A light bar across the front of a robotic mower shows its state. Six white lamps on a board shine forward; this part covers them and closes the slot in the bodywork. Sizes are in mm from the middle of the bar's front; x runs across, y backward, z up.

- Slot: 150.4 x 11.4 with round ends. The front follows an arc of radius 380 in plan.
- Lamps: 23 apart, symmetrical about x = 0. The board's front edge follows an arc of radius 374 about the same centre.
- Two bosses for 2.9 mm screws end at z = 1, at x = ±23, y = 27.5. The board's top is at z = -1.
- Each lamp should be seen as a point of its own, in daylight and from the side.
- Rain, hosing, sun, knocks from twigs. The slot's edge will be bedded in sealant.
- 20,000 a year.

The part must spread light, take knocks and fill a curved slot closely. Opal PC does this, in a UV-stabilised grade because plain PC yellows and grows brittle in the sun, and is injection moulded in one piece with its fixings.

The bar is 150 x 11 mm, which leaves 0.2 mm all round for the sealant. It is 4.5 mm thick, so its back stays 1.5 mm clear of the board. The front follows the 380 mm arc and is rounded from top to bottom.

In front of each lamp stands a dome, about 8 mm across where it leaves the front and about 1 mm proud. It makes each lamp a separate point and can be seen from the side.

Two tabs, 10 mm wide and 2 mm thick, run back to the screws and just fill the space between bosses and board. At x = ±23 they lie midway between two lamps and do not shade them. The mould parts along the bar's middle, and the gate sits on the bar's back at x = 0, between two lamps and out of sight. It is 3 mm thick and is trimmed flush, to stay clear of the board. The end of a tab would not do: the tab sets long before the bar, which is over twice as thick and would sink or hold voids.

The model, in build123d:

```python
"""Light lens. The origin lies on the lawn under the mower's rear axle; the brief's zero, the middle of the bar's front, is at (0, -370.5, 200)."""

import math
from build123d import *

UP = Vector(0, 0, 1)
DRAFT = 1  # degrees, on bosses, ribs and bores
SCREWS = {2.9: (6.4, 2.3, 3.3), 3.5: (7.4, 2.7, 4.1), 4.2: (8.6, 3.3, 4.8)}  # thread-forming screw: boss, pilot hole, clearance hole


def lean(height, draft=DRAFT):
    return abs(height) * math.tan(math.radians(draft))


def pairs(points):
    """Each point and its mirror image on the right side."""
    return [(side * p[0], *p[1:]) for p in points for side in (1, -1)]


def peg(at, d, tip, root, draft=DRAFT):
    """A round boss or core pin along z: d across at the height tip, and growing by its draft toward root."""
    plane = Plane((at[0], at[1], tip), z_dir=(0, 0, root - tip))
    return Solid.make_cone(d / 2, d / 2 + lean(root - tip, draft), abs(root - tip), plane) if draft else Solid.make_cylinder(d / 2, abs(root - tip), plane)


def outline(points, z=0, grow=0):
    """A closed outline through corners (x, y, radius) listed anticlockwise, grown outward."""
    edges, arcs = [], []
    for a, b, c in zip(points[-1:] + points[:-1], points, points[1:] + points[:1]):
        p = Vector(b[0], b[1], z)
        come, go = (p - Vector(a[0], a[1], z)).normalized(), (Vector(c[0], c[1], z) - p).normalized()
        turn = math.atan2(come.cross(go).Z, come.dot(go))
        out = (come + go).cross(UP).normalized()
        p += out * (grow / math.cos(turn / 2))
        r = b[2] + math.copysign(1, turn) * grow if len(b) > 2 and b[2] else 0
        reach = r * math.tan(abs(turn) / 2)
        arcs.append((p - come * reach, p - out * math.copysign(r / math.cos(turn / 2) - r, turn), p + go * reach) if r else (p,))
    for arc, following in zip(arcs, arcs[1:] + arcs[:1]):
        edges += [*([Edge.make_three_point_arc(*arc)] if len(arc) > 1 else []), Edge.make_line(arc[-1], following[0])]
    return Wire(edges)


def oblong(x0, x1, y0, y1, r=0):
    return [(x0, y0, r), (x1, y0, r), (x1, y1, r), (x0, y1, r)]


def slab(points, tip, root, draft=DRAFT, grow=0):
    """An outline drawn along z: as given (and grown) at the height tip, and growing by its draft toward root."""
    if not draft:
        return Solid.extrude(Face(outline(points, tip, grow)), (0, 0, root - tip))
    return Solid.make_loft([outline(points, tip, grow), outline(points, root, grow + lean(root - tip, draft))], ruled=True)


def turned(points):
    """A profile of corners (r, z) or (r, z, radius), listed anticlockwise, revolved about z."""
    return Solid.revolve(Plane.XZ * Face(outline(points)), 360, Axis.Z)


def cut(*tools):
    add(list(tools), mode=Mode.SUBTRACT)


LIGHT_Z, LIGHT_LONG, LIGHT_HIGH, LIGHT_Y, LIGHT_R = 200, 150, 11, -370.5, 380  # the light bar: its middle, size, front and radius in plan
LIGHT_SCREW, LIGHT_SCREWS, SHELF = 2.9, [(23, -343)], 2  # the lens's tabs lie between two lamps


def along_y(solid):
    """Turns a solid that is drawn in (x, z) and along z, to run toward the nose."""
    return Plane.XZ * solid


def light_slot(grow=0, reach=400):
    r = LIGHT_HIGH / 2
    return along_y(slab(oblong(-LIGHT_LONG / 2, LIGHT_LONG / 2, LIGHT_Z - r, LIGHT_Z + r, r - 0.5), 350, reach, 0, grow))


LENS_THICK, LENS_BULGE, LENS_TAB = 4.5, 1.2, 10
LAMPS, LAMP_PITCH, LAMP_DOME = 6, 23, (9, 1)
LAMP_ANGLES = [math.degrees(math.asin((k - (LAMPS - 1) / 2) * LAMP_PITCH / LIGHT_R)) for k in range(LAMPS)]

half, back = LIGHT_HIGH / 2 + 0.5, LIGHT_R - LENS_THICK
with BuildPart() as lens:
    add(Pos(0, LIGHT_Y + LIGHT_R, LIGHT_Z) * turned([(back + 0.2, -half), (LIGHT_R - LENS_BULGE, -half), (LIGHT_R + 0.3, 0, 14), (LIGHT_R - LENS_BULGE, half), (back + 0.2, half), (back, 0)]))
    add(light_slot(), mode=Mode.INTERSECT)
    dome = turned([(0, LIGHT_R - 3), (LAMP_DOME[0] / 2, LIGHT_R - 3), (LAMP_DOME[0] / 2, LIGHT_R + LAMP_DOME[1], 3.2), (0, LIGHT_R + LAMP_DOME[1])])
    add([Pos(0, LIGHT_Y + LIGHT_R, LIGHT_Z) * Rot(0, 0, angle) * along_y(dome) for angle in LAMP_ANGLES])
    for x, y in pairs(LIGHT_SCREWS):
        tab = [(x - LENS_TAB / 2, LIGHT_Y + LENS_THICK), (x + LENS_TAB / 2, LIGHT_Y + LENS_THICK), (x + LENS_TAB / 2, y + 5, 3), (x - LENS_TAB / 2, y + 5, 3)]
        add(slab(tab, LIGHT_Z - SHELF / 2, LIGHT_Z + SHELF / 2, 0))
        cut(peg((x, y), SCREWS[LIGHT_SCREW][2], LIGHT_Z - SHELF, LIGHT_Z + SHELF, 0))

result = lens.part
```
